Please design the link between a drive axle and its wheel; 600 a year, running in salt water.

All lengths start at the axle's shoulder and run outward. The axle has a ground neck of 24.97 mm up to 9.5 mm, then 32 involute teeth to 29.5 mm, full from 12 to 27.5: module 0.8, 20°, shift 0.5, tips 28, roots 24.4 mm. A 30 mm washer cap with an M8 screw in the axle's end clamps your part to the shoulder.

The wheel's inner face lies at 26 mm. It has a centring recess 42 mm across and 4.2 mm deep, and four 9 mm holes on a 58 mm circle for countersunk M8 screws that reach 10 mm past the face. Its spoke windows begin 43 mm from the axis. A seal housing ends at -1 mm.

If this wheel jams or the other one lifts, this one takes 450 N m, and up to 5.3 kN at 36 mm. The wheel must come off without disturbing the axle.

One hub may see all 450 N m, so its teeth must be hard and its bore must centre. I turn it from 420 stainless, broach the spline right through, harden it to 32 HRC, grind the bore and passivate it. Salt water still pits 420 in time, so neck, teeth and pilot go together with copper-free anti-seize paste, renewed whenever they come apart. The ground 25 mm bore sits on the axle's neck and centres the wheel; the teeth turn it, and help the cap's clamp to keep it from tilting. With three quarters of them bearing, the flanks see 34 kN / (24 x 1.5 x 15.5) = 61 MPa from the torque. The 5.3 kN acts 31 mm past the middle of the neck, and the middle of the teeth lies 15 mm past it. If the clamp gives no help, the teeth take 5.3 x 31 / 15 = 11 kN sideways, which adds up to 2 x 11 kN / (24 x 1.5 x 15.5) = 39 MPa. Steel of 32 HRC bears the 100 MPa in all.

The barrel is 42 mm across, which leaves 6.85 mm over the broached teeth. At 30 mm long it stands 0.5 mm past the axle's end, so the cap clamps the hub and not the axle.

The flange is 76 mm across and 10 mm thick, all of it thread for the four M8 screws. Each carries 450 / (4 x 0.029) = 3.9 kN if friction is ignored. A 41.94 mm pilot, 4 mm high, centres the wheel. Between the screws the flange does nothing, so four scallops take it away.

The part in CadQuery (millimetres):

```python
"""Hub."""

from math import acos, cos, degrees, hypot, pi, radians, sin, tan
import cadquery as cq

SIDES = (-1, 1)
WHEEL_PCD = 58
PILOT_D = 42
HUB_D = 76
HUB_L = 30
HUB_BORE = 25
SPLINE_MODULE = 0.8
SPLINE_TEETH = 32
SPLINE_SHIFT = 0.5
SPLINE_ANGLE = 20
SPLINE_PITCH_D = SPLINE_MODULE * SPLINE_TEETH
SPLINE_ROOT, SPLINE_TIP = [SPLINE_PITCH_D + 2 * SPLINE_MODULE * (SPLINE_SHIFT + height) for height in (-1.25, 1)]
SPLINE_GAP = SPLINE_MODULE * (pi / 2 + 2 * SPLINE_SHIFT * tan(radians(SPLINE_ANGLE)))  # between the hub's teeth, on the pitch circle


def spline_flanks(tip, width, steps=2):
    """The involute flanks of all teeth in turn, each as points from foot to top or back. width: a tooth's, on the pitch circle; a gap lies on +x."""
    def involute(d):
        angle = acos(SPLINE_PITCH_D * cos(radians(SPLINE_ANGLE)) / d)
        return tan(angle) - angle

    def point(r, angle):
        return r * cos(radians(angle)), r * sin(radians(angle))

    sizes = [SPLINE_ROOT + (tip - SPLINE_ROOT) * k / steps for k in range(steps + 1)]
    flank = [(d / 2, degrees(width / SPLINE_PITCH_D + involute(SPLINE_PITCH_D) - involute(d))) for d in sizes]
    return [[point(r, (k + 0.5) * 360 / SPLINE_TEETH + s * half) for r, half in flank[::-s]] for k in range(SPLINE_TEETH) for s in SIDES]


def spline_section(tip, width):
    flanks = spline_flanks(tip, width)
    section = cq.Workplane("XY").moveTo(*flanks[0][0])
    for flank, following in zip(flanks, flanks[1:] + flanks[:1]):
        section = section.threePointArc(*flank[1:]).radiusArc(following[0], -hypot(*flank[-1]))
    return section.close()


HUB_PILOT = PILOT_D - 0.06
HUB_SECTION = [(HUB_BORE + 1, 0), (PILOT_D - 1, 0), (PILOT_D, 0.5), (PILOT_D, 16), (HUB_D - 1, 16), (HUB_D, 16.5), (HUB_D, 25.5), (HUB_D - 1, 26), (HUB_PILOT, 26),
               (HUB_PILOT, HUB_L - 0.5), (HUB_PILOT - 1, HUB_L), (HUB_BORE, HUB_L), (HUB_BORE, 0.5)]
SCALLOP_PCD, SCALLOP_D = 80, 34  # the flange is cut away between its screws
HUB_SPLINE = (SPLINE_TIP + 0.3, SPLINE_GAP)  # the broach clears the axle's tips

hub = cq.Workplane("XZ").polyline([(d / 2, z) for d, z in HUB_SECTION]).close().revolve(360, (0, 0), (0, 1))
scallops = cq.Workplane("XY").polarArray(SCALLOP_PCD / 2, 45, 360, 4).circle(SCALLOP_D / 2).extrude(HUB_L)
screw_holes = cq.Workplane("XY", origin=(0, 0, 26)).polarArray(WHEEL_PCD / 2, 0, 360, 4).circle(8 / 2).extrude(-10)

result = hub.cut(scallops).cut(screw_holes).cut(spline_section(*HUB_SPLINE).extrude(HUB_L))
```
